Design the bracket that closes a small servo motor behind its windings and carries the rear bearing and the encoder. From its front joint face: a housing enters with a spigot 3.5 mm long, turned to 53.92 mm and swelled by its stator to between 53.95 and 54.01 mm; a 26 x 8 mm bearing starts at 9.5 mm, slides axially and has a wave washer behind it in a 1 mm gap. The shaft runs on through to the encoder, 8 mm thick. A ring board with a 32 mm opening reaches 11.1 mm, its wire ends 11.4 mm, and its socket, on top, 15.9 mm. A cover joins at 19 mm with a 54 mm socket, 3.8 mm deep. Each joint has a 1 mm O-ring in a 1.4 mm chamfer at the socket's mouth. The encoder's plate needs two M2.5 threads 21.5 mm either side of the axis, at 23.5 mm. Tie screws from the front and cover screws from behind, four M2.5 each, lie on a 61.5 mm circle, 15° to either side of the diagonals. On top, 29.3 mm up, sits a 22 mm wide lead cap with two M2 screws at 8.7 mm, 8.1 mm either side; under it come an M3 earth screw and a plug, at 13.75 mm, which is 3 mm thick along the axis and 11.4 mm across with its latch; the latch reaches 6.6 mm to one side. The bearing brings 100 N radially and up to 164 N axially. Yearly need: 10,000.

One A380 die casting combines hub, floor, posts and spigot; separate pieces would add fits between bearing and encoder. The 54 mm front socket leaves the housing's spigot from 0.05 mm of play to 0.01 mm of press, which the tie screws draw home.

The bearing hub is 30 mm across, so it reaches forward through the board's opening. Its 26.01 mm seat lets the outer ring slide, and its floor at 18.5 mm leaves the washer 1 mm. The main floor lies at 16.5 mm, 0.6 mm behind the socket, and is 2.5 mm thick.

Behind the floor a 53.92 mm spigot centres the cover. Two posts rise inside it to 23.5 mm for the encoder's plate, turned in the same cut so that both tops are level.

The top is milled flat at 29.3 mm, which gives the cap an even seal and the earth screw bare metal. A window of 15.6 x 4.8 mm lets the plug through with its latch. The M2 holes are blind, so they do not leak past the seal. Tie and cover screws get threads 9 mm deep.

The model, in CadQuery:

```python
"""Rear bracket. z = 0 is its front joint face, Z runs back along the axis and Y is up.

The stations BRACKET_Z, COVER_Z, REAR_BEARING_Z, PLATE_Z and POWER_CAP_Z count from the motor's mounting face, 45.5 mm further forward.
"""

from math import radians, tan
import cadquery as cq

BRACKET_Z = 45.5
COVER_Z = 64.5
REAR_BEARING_Z = 55
PLATE_Z = 69  # the encoder's spring plate
POWER_CAP_Z = 41
FRAME = 60
VALLEY, FLANK_ANGLE, LOBE_R, VALLEY_R = 21.4, 23, 2.5, 3
HOUSING_FLAT = 29.3
TIE_CIRCLE, TIE_ANGLE, COVER_SCREW_ANGLE = 61.5, 30, 60
DRAFT, CORE_DRAFT, STOCK, WALL = 1.1, 2.5, 0.4, 2.5
ROOM_R = 26.45  # at the open end
SOCKET_D, SOCKET_DEPTH, SEAL_CHAMFER = 54, 3.8, 1.4
SPIGOT_D, SPIGOT_L = SOCKET_D - 0.08, 3.5  # as turned; the stator swells the housing's two by 0.03 to 0.09
LEAD_IN = 0.3
SCREW = {2: (0.4, 1.6, 2.2, 4, 1.6), 2.5: (0.45, 2.05, 2.7, 5, 2.1), 3: (0.5, 2.5, 3.4, 5.6, 2.4)}
LONG_SIZE = 2.5
TAP_DEPTH = 9
CAP_SCREW_L, CAP_TAP_PAST, CAP_DRILL_PAST = 8, 0.6, 0.7  # the cap screws' holes are blind, so they don't pass the seals
DRILL_POINT = 140
REAR_BEARING = (10, 26, 8, 15.1)
REAR_HUB_R, REAR_SEAT_D = 15, REAR_BEARING[1] + 0.01
WAVE_GAP = 1
BRACKET_L = COVER_Z - BRACKET_Z
BRACKET_FLOOR = BRACKET_L - WALL
REAR_HUB_START = REAR_BEARING_Z - BRACKET_Z - LEAD_IN
REAR_SEAT_FLOOR = REAR_BEARING_Z - BRACKET_Z + REAR_BEARING[2] + WAVE_GAP
POST_R, POST_D, POST_TOP = 21.5, 6, PLATE_Z - BRACKET_Z
CAP_SEAT = HOUSING_FLAT  # one level, milled across housing and bracket, carries the power cap's whole rim
WINDOW_W, WINDOW_L, WINDOW_R, WINDOW_Z, WINDOW_DEPTH = 15.6, 4.8, 1.75, 13.5, 5.5  # for the stator's plug
EARTH_X, EARTH_Z, EARTH_SCREW_L = 0.8, 5.5, 5  # the earth screw stands on the seat, under the cap
CAP_W = 22
SEAT_W = CAP_W + 0.4
POWER_SCREW_X = 8.1
POWER_SCREW_Y = 13.2
POWER_SCREWS = [(-POWER_SCREW_X, POWER_SCREW_Y), (POWER_SCREW_X, POWER_SCREW_Y)]
HEAD_SEAT_H = 4.6
SKIRT_GAP = 1.3
POWER_CAP_TAP = CAP_SCREW_L - (HEAD_SEAT_H + SKIRT_GAP) + CAP_TAP_PAST


def slope(angle):
    return tan(radians(angle))


def figure(points):
    """A closed figure; a third number rounds that corner."""
    corners = [p[:2] for p in points]
    sketch = cq.Sketch().polygon([*corners, corners[0]])
    for x, y, r in (p for p in points if len(p) == 3):
        sketch = sketch.reset().vertices(cq.selectors.NearestToPointSelector((x, y, 0))).fillet(r)
    return sketch.reset()


def revolved(points):
    """A half section of (radius, z) points, turned about the Z axis."""
    return cq.Workplane("XZ").placeSketch(figure(points)).revolve(360, (0, 0, 0), (0, 1, 0))


def four_times(points):
    """The points, and the same turned by one, two and three right angles."""
    turned = list(points)
    for _ in range(3):
        points = [(-p[1], p[0], *p[2:]) for p in points]
        turned += points
    return turned


def body_outline(flat=FRAME / 2, valley=VALLEY):
    """Corners of the body's section."""
    lobe = valley - (flat - valley) * slope(FLANK_ANGLE)
    return four_times([(flat, -lobe, LOBE_R), (flat, lobe, LOBE_R), (valley, valley, VALLEY_R)])


def tapped_hole(size, depth, drill_past=None):
    """A blind tapped hole, from z = 0 downward."""
    pitch, drill = SCREW[size][:2]
    drilled = depth + (drill_past or 3 * pitch)
    return revolved([(0, 0), (size / 2, 0), (size / 2, -depth), (drill / 2, -depth), (drill / 2, -drilled),
                     (0, -drilled - drill / 2 / slope(DRILL_POINT / 2))]).val()


def top_plane(height):
    """A plane on top of the body: its X across, its Y toward the shaft end."""
    return cq.Plane((0, height, 0), (1, 0, 0), (0, 1, 0))


SOCKET = [(SOCKET_D / 2 + SEAL_CHAMFER, 0), (SOCKET_D / 2, SEAL_CHAMFER), (SOCKET_D / 2, SOCKET_DEPTH), (ROOM_R - 1, SOCKET_DEPTH)]
BEYOND = FRAME  # a radius outside every corner


def joint_cut():
    """The facing cut and socket of a joint whose face is z = 0."""
    return [(ROOM_R - 1, -1), (BEYOND, -1), (BEYOND, 0), *SOCKET]


def room_wall(depth):
    return ROOM_R - depth * slope(CORE_DRAFT)


SPIGOT = [(SPIGOT_D / 2 - LEAD_IN, SPIGOT_L), (SPIGOT_D / 2, SPIGOT_L - 0.8), (SPIGOT_D / 2, 0)]
BRACKET_SEAT = [(REAR_SEAT_D / 2 + 0.5, REAR_HUB_START), (REAR_SEAT_D / 2, REAR_HUB_START + 0.5), (REAR_SEAT_D / 2, REAR_SEAT_FLOOR), (REAR_BEARING[0] / 2, REAR_SEAT_FLOOR)]
BRACKET_HOLE_R = REAR_BEARING[0] / 2 + 1
BRACKET_RIM_R = SPIGOT_D / 2 - WALL
BRACKET_SPIGOT = [(BRACKET_RIM_R - 0.5, POST_TOP), (BRACKET_RIM_R - 0.5, BRACKET_L + SPIGOT_L, 0.3), *((r, BRACKET_L + z) for r, z in SPIGOT)]


def seat_pad(length):
    """Stock on top of a casting, at its open end, for a cap's milled seat."""
    return (
        cq.Workplane("XY", origin=(0, 0, -STOCK))
        .center(0, FRAME / 2 + STOCK - 1.5)
        .rect(CAP_W, 3)
        .extrude(length, taper=DRAFT)
    )


def bracket_recess():
    """The hollow inside the cover's spigot; it leaves two posts for the spring plate."""
    posts = (
        cq.Workplane("XY", origin=(0, 0, BRACKET_L))
        .pushPoints([(POST_R + POST_D / 2, 0), (-POST_R - POST_D / 2, 0)])
        .slot2D(2 * POST_D + 0.8, POST_D + 0.8)
        .extrude(POST_TOP + STOCK - BRACKET_L, taper=2 * CORE_DRAFT)
    )
    return (
        revolved([(0, BRACKET_L), (BRACKET_RIM_R - 0.4, BRACKET_L), (BRACKET_RIM_R + 0.2, POST_TOP + STOCK), (0, POST_TOP + STOCK)])
        .cut(posts)
        .edges()
        .filter(lambda e: e.geomType() != "LINE" and abs(e.startPoint().z - e.endPoint().z) > 1)
        .fillet(1)
        .faces("<Z")
        .edges()
        .fillet(0.7)
    )


def rear_bracket_casting():
    seat_r, hub_top, seat_floor = REAR_SEAT_D / 2, REAR_HUB_START - STOCK, REAR_SEAT_FLOOR - STOCK
    rim_r, rim_top, boss_top = SPIGOT_D / 2 + STOCK, POST_TOP + STOCK, REAR_SEAT_FLOOR + WALL
    length = BRACKET_L + 2 * STOCK
    body = (
        cq.Workplane("XY", origin=(0, 0, -STOCK))
        .placeSketch(figure(body_outline()))
        .extrude(length, taper=DRAFT)
        .union(seat_pad(length))
    )
    # Spigot ring for the cover and the back of the bearing hub
    body = body.union(revolved([
        (0, BRACKET_L), (rim_r + 1, BRACKET_L), (rim_r + 1, BRACKET_L + STOCK), (rim_r + 0.2, BRACKET_L + STOCK, 0.6),
        (rim_r, rim_top), (0, rim_top)]))
    body = body.cut(bracket_recess())
    body = body.union(revolved([
        (0, BRACKET_L - 1), (REAR_HUB_R + 1, BRACKET_L - 1), (REAR_HUB_R + 1, BRACKET_L), (REAR_HUB_R, BRACKET_L, 0.7),
        (REAR_HUB_R - 1, boss_top, 0.8), (0, boss_top)]))
    # Room for the coil ends, the board and its socket, round the hub
    return body.cut(revolved([
        (0, -STOCK), (ROOM_R, -STOCK), (room_wall(BRACKET_FLOOR + STOCK), BRACKET_FLOOR, 1), (REAR_HUB_R + 0.5, BRACKET_FLOOR, 1), (REAR_HUB_R, hub_top),
        (seat_r - 0.25, hub_top), (seat_r - 0.8, seat_floor, 0.4), (BRACKET_HOLE_R + 0.3, seat_floor), (BRACKET_HOLE_R, boss_top), (0, boss_top)]))


bracket = rear_bracket_casting()

# Turned: front joint, bearing seat, rear joint with its spigot, tops of the posts
for section in (joint_cut(),
                [(0, REAR_HUB_START - 1), (REAR_HUB_R + 1, REAR_HUB_START - 1), (REAR_HUB_R + 1, REAR_HUB_START), *BRACKET_SEAT, (0, REAR_SEAT_FLOOR)],
                [(0, POST_TOP), *BRACKET_SPIGOT, (BEYOND, BRACKET_L), (BEYOND, POST_TOP + 1), (0, POST_TOP + 1)]):
    bracket = bracket.cut(revolved(section))

long_hole = tapped_hole(LONG_SIZE, TAP_DEPTH)
bracket = bracket.cut(
    cq.Workplane(cq.Plane((0, 0, 0), (1, 0, 0), (0, 0, -1)))
    .polarArray(TIE_CIRCLE / 2, -TIE_ANGLE, 360, 4)
    .eachpoint(lambda loc: long_hole.moved(loc), True)
)
bracket = bracket.cut(
    cq.Workplane("XY", origin=(0, 0, BRACKET_L))
    .polarArray(TIE_CIRCLE / 2, COVER_SCREW_ANGLE, 360, 4)
    .eachpoint(lambda loc: long_hole.moved(loc), True)
)
bracket = bracket.cut(
    cq.Workplane("XY").pushPoints([(POST_R, 0), (-POST_R, 0)]).circle(2.5 / 2).extrude(POST_TOP + 1)
)

# Milled seat for the power cap, with the plug's window, the earth screw's M3 and two M2 holes
seat = cq.Workplane(top_plane(CAP_SEAT))
bracket = bracket.cut(seat.rect(SEAT_W, 4 * BRACKET_L).extrude(2, combine=False))
window = (
    cq.Workplane(top_plane(CAP_SEAT))
    .center(0, -WINDOW_Z)
    .rect(WINDOW_W, WINDOW_L)
    .extrude(-WINDOW_DEPTH)
    .edges("|Y")
    .fillet(WINDOW_R)
)
bracket = bracket.cut(window)
bracket = bracket.cut(
    cq.Workplane(top_plane(CAP_SEAT)).center(-EARTH_X, -EARTH_Z).circle(3 / 2).extrude(-EARTH_SCREW_L)
)
cap_hole = tapped_hole(2, POWER_CAP_TAP, CAP_DRILL_PAST)
bracket = bracket.cut(
    cq.Workplane(top_plane(CAP_SEAT))
    .pushPoints([(x, BRACKET_Z - POWER_CAP_Z - y) for x, y in POWER_SCREWS])
    .eachpoint(lambda loc: cap_hole.moved(loc), True)
)

result = bracket
```
